- Drives the turning axis of a welding robot from its motor.
- Meshes with a gear of 136 teeth, module 2, 20 degrees, 22 mm wide, at 170 mm centres. The step must be 4:1.
- Sits on a motor shaft 32 mm across and 78 mm long, with a 10 mm key that stands 19 mm from the axis.
- Measured from the shaft's free end toward the motor, the mating gear lies from 0 to 22 mm.
- Goes in with the motor, through a round room 78 mm across whose floor lies 4 mm beyond the shaft's end.
- Runs at up to 3000 rpm in grease, both ways, with 43 N m at peak.
- Must not creep along the shaft.
- 300 a year.

A 4:1 step against 136 teeth gives 34 teeth. The tip is then 72 mm across, which leaves 3 mm all round in the 78 mm room. I make the teeth 24 mm wide, so they overlap the 22 mm gear by 1 mm at each end and small height errors cost no contact.

The peak tooth force is 43 / 0.034 = 1.26 kN, so bending is mild. Wear at 3000 rpm matters more, and I choose 42CrMo4, hobbed, with induction-hardened flanks. The bore is ground afterwards.

Behind the teeth a plain hub of 52 mm brings the length to 46 mm. It gives the key a longer seat and leaves 6 mm of wall at the keyway's corners. An M8 set screw enters the hub opposite the key, clear of the teeth, and stops the pinion from creeping.

The part in CadQuery (millimetres):

```python
"""J1 pinion. z = 0 is its toothed end, 1 mm beyond the shaft's free end; z runs toward the motor."""

import math
import cadquery as cq


def polar(radius, angle):
    return radius * math.cos(math.radians(angle)), radius * math.sin(math.radians(angle))


J1_MODULE = 2
J1_PINION_TEETH = 34
J1_PINION_W, J1_PINION_L, J1_PINION_HUB, J1_PINION_SET_Z = 24, 46, 52, 36
MOTOR_SHAFT = 32
MOTOR_KEY = 10
MOTOR_KEYWAY = 19.3


def tip_radius(module, teeth):
    return module * (teeth + 2) / 2


J1_PINION_R = tip_radius(J1_MODULE, J1_PINION_TEETH)
J1_PINION = [
    (MOTOR_SHAFT / 2, 0.5),
    (MOTOR_SHAFT / 2 + 0.5, 0),
    (J1_PINION_R, 0),
    (J1_PINION_R, J1_PINION_W),
    (J1_PINION_HUB / 2, J1_PINION_W),
    (J1_PINION_HUB / 2, J1_PINION_L - 1),
    (J1_PINION_HUB / 2 - 1, J1_PINION_L),
    (MOTOR_SHAFT / 2 + 0.5, J1_PINION_L),
    (MOTOR_SHAFT / 2, J1_PINION_L - 0.5),
]


def half_tooth(module, teeth, radius):
    """Half the angle that an involute tooth of 20 degrees fills at this radius, less its backlash."""
    pitch, pressure = module * teeth / 2, math.radians(20)
    roll = math.acos(min(pitch * math.cos(pressure) / radius, 1))
    return math.degrees((math.pi / 2 - BACKLASH) / teeth + math.tan(pressure) - pressure - math.tan(roll) + roll)


BACKLASH = 0.05  # of the module, off each tooth


def tooth_gaps(module, teeth, width):
    """The gaps of a spur gear, from z = 0; a tooth stands on +x."""
    root, tip = module * (teeth - 2.5) / 2, tip_radius(module, teeth) + 0.2
    start = max(root, module * teeth / 2 * math.cos(math.radians(20)))
    radii = [start + (tip - start) * share for share in (0, 0.15, 0.4, 0.7, 1)]
    flanks = [[polar(r, way * (180 / teeth - half_tooth(module, teeth, r))) for r in radii] for way in (-1, 1)]
    feet = [polar(root, way * (180 / teeth - half_tooth(module, teeth, start))) for way in (-1, 1)]
    gap = (
        cq.Workplane("XY")
        .moveTo(*feet[0])
        .lineTo(*flanks[0][0])
        .spline(flanks[0][1:], includeCurrent=True)
        .lineTo(*flanks[1][-1])
        .spline(flanks[1][-2::-1], includeCurrent=True)
        .lineTo(*feet[1])
        .threePointArc((root, 0), feet[0])
        .close()
        .extrude(width)
        .val()
    )
    return cq.Workplane("XY").polarArray(0, 180 / teeth, 360, teeth).eachpoint(lambda loc: gap.moved(loc))


pinion = cq.Workplane("XZ").polyline(J1_PINION).close().revolve(360, (0, 0, 0), (0, 1, 0))

# DIN 6885, through the hub from z = 0; it looks along +x.
keyway = cq.Workplane("XY").box(MOTOR_KEYWAY, MOTOR_KEY, J1_PINION_L, centered=(False, True, False))

set_screw = cq.Workplane("YZ", origin=(-J1_PINION_HUB / 2, 0, J1_PINION_SET_Z)).circle(8 / 2).extrude(14)

result = (
    pinion
    .cut(keyway)
    .cut(set_screw)
    .cut(tooth_gaps(J1_MODULE, J1_PINION_TEETH, J1_PINION_W))
)
```
